A six-pole servo rotor has a core of 240 stacked sheets, 120 mm long, that carries 2.5 mWb a pole and passes 36 N m of peak torque to a 34.04 mm shaft with two keys in line, each 5 mm wide and 56 mm long, that stand 2 mm out of it. Six magnets a row lie on the core, each a 50° arc with an inner diameter of 52.1 mm, and the four rows are each turned 5° on from the last to smooth the torque, though the keys stay in one line. The rotor must balance at 3,000 rpm, and 720,000 sheets are needed a year.

The rows turn but the keys don't, which would call for four different sheets. I put four keyways in one sheet instead. Each row sits on the keys by another keyway, turned by 5° steps plus whole pole pitches, and the empty ones largely balance each other. One compound carbide die then stamps every sheet from 0.5 mm M400-50A, cutting bore and rim true to each other in one stroke.

- **Rim:** 52 mm, which leaves 0.05 mm for glue under the magnets.
- **Ribs:** six, 4.4 mm wide and 0.8 mm high. They locate the magnets with 0.07 mm a side.
- **Bore:** 34 mm, 0.04 mm tight on the shaft.
- **Keyways:** 5.04 mm wide and 2.3 mm deep. Even without the press fit, 36 N m at 18 mm radius is 2,000 N, about 10 MPa on the keys' sides. They leave 6.7 mm of iron: 1.25 mWb / (6.7 × 120 mm²) = 1.6 T.

The model, in OpenSCAD:

```openscad
// Rotor lamination.

$fn = 192;

SHEET = 0.5;
CORE_BORE = 34;
CORE_KEY_W = 5;
CORE_KEY_OUT = 2.3;
CORE_D = 52;
POLES = 6;
ROW_TURN = 5;
POLE_PITCH = 360 / POLES;
ROW_POLES = [0, 3, 2, 1];
SHEET_TURNS = [for (row = [0 : len(ROW_POLES) - 1]) ROW_TURN * row + POLE_PITCH * ROW_POLES[row]];  // each row's sheets sit on the keys by another of their four keyways; the empty ones largely balance each other
NIB_W = 4.4;  // ribs on the sheets, between which the magnets lie with 0.07 a side
NIB_H = 0.8;
MAGNET_ARC = 50;

module rounded_rectangle(size, r) {
    offset(r = r) offset(delta = -r) square(size, center = true);
}

module lamination() {
    linear_extrude(height = SHEET)
        difference() {
            union() {
                circle(d = CORE_D);
                for (i = [0 : POLES - 1])
                    rotate((MAGNET_ARC + POLE_PITCH) / 2 + i * POLE_PITCH)
                        translate([CORE_D / 2, 0])
                            rounded_rectangle([2 * NIB_H, NIB_W], 0.3);
            }
            circle(d = CORE_BORE);
            for (turn = SHEET_TURNS)
                rotate(-turn)
                    translate([0, CORE_BORE / 2])
                        rounded_rectangle([CORE_KEY_W + 0.04, 2 * CORE_KEY_OUT], 0.3);
        }
}

lamination();
```
